- Holds the navigation computer in the rear bay of an automatic vehicle.
- Datum: floor level at the vehicle's middle; x to the left, y to the rear.
- Four posts with M5 threads end at z = 123, at (152, 209), (265, 236), (131, 343) and (281, 343).
- Computer: 0.75 kg, 25 W, no fan. Its flange spans x = 127 to 273 and y = 212 to 304, with M4 fixings at (200 ± 68, 258 ± 36).
- A wheel rocker swings up to z = 121.3 below.
- Room: a battery that lifts straight out ends at x = 118, a bulkhead at y = 195, and the body cover lies beyond x = 300.
- An upright blade 8 mm thick stands at y = 225, from x = 286 outward at this height and from x = 274 higher up. The part comes down past it.
- Above the part's place, a cable shelf (x = 241 to 297) reaches back to y = 199, and a second blade, near x = 186, comes forward to y = 352.8. The part comes down past both.
- One a vehicle, 300 a year.

The rocker leaves 1.7 mm below the posts' tops, so nothing may hang under the tray. That rules out nuts and flanges folded down, and a flat plate needs none folded up. At 4.76 mm it is stiff enough without folds and holds the M4 threads directly, with nearly seven turns. Aluminium spreads the fanless computer's heat. It is laser cut, drilled and tapped.

The plate measures 166 × 151 mm. It stays 5 mm from the battery and from the bulkhead. On its way down it passes the cable shelf by 1 mm and the second blade by 1.8 mm. A notch 16 mm deep and 30 long lets the upright blade pass.

Two of the posts lie partly or wholly under the computer's flange. All four screws are therefore countersunk flush, and the tray goes on before the computer.

CAD program (CadQuery, mm):

```python
"""Computer tray. x and y are the vehicle's; z = 0 is the tray's underside, which lies on the posts, 123 above the floor."""

import cadquery as cq


def four(x, y, centre=(0, 0)):
    return [(centre[0] + i * x, centre[1] + j * y) for j in (-1, 1) for i in (-1, 1)]


T5 = 4.76
CLEAR = {3: 3.4, 4: 4.5, 5: 5.5, 6: 6.6, 8: 9, 10: 11}
SINK = 2.24  # ISO 10642 head, in screw diameters
HALF_W = 320
TRAY_PILLARS = [(152, 209), (265, 236), (131, 343), (281, 343)]
SIDE_STAY_Y = 225
COMPUTER_AT = (200, 258)
COMPUTER_HOLES = four(68, 36, COMPUTER_AT)
TRAY_NOTCH_X = 273
REAR_TRAY_X = (123, 289)
REAR_TRAY_Y = (200, 351)


def rounded_plate(width, depth, centre):
    return (
        cq.Workplane("XY")
        .center(*centre)
        .rect(width, depth)
        .extrude(T5)
        .edges("|Z")
        .fillet(5)
    )


plate = rounded_plate(
    REAR_TRAY_X[1] - REAR_TRAY_X[0],
    REAR_TRAY_Y[1] - REAR_TRAY_Y[0],
    (sum(REAR_TRAY_X) / 2, sum(REAR_TRAY_Y) / 2),
)

# the notch for the upright blade
notch = rounded_plate(2 * (HALF_W - TRAY_NOTCH_X), 30, (HALF_W, SIDE_STAY_Y))

result = (
    plate.cut(notch)
    .faces(">Z")
    .workplane(origin=(0, 0, T5))
    .pushPoints(TRAY_PILLARS)
    .cskHole(CLEAR[5], SINK * 5, 90)
    .faces(">Z")
    .workplane(origin=(0, 0, T5))
    .pushPoints(COMPUTER_HOLES)
    .hole(4)
)
```
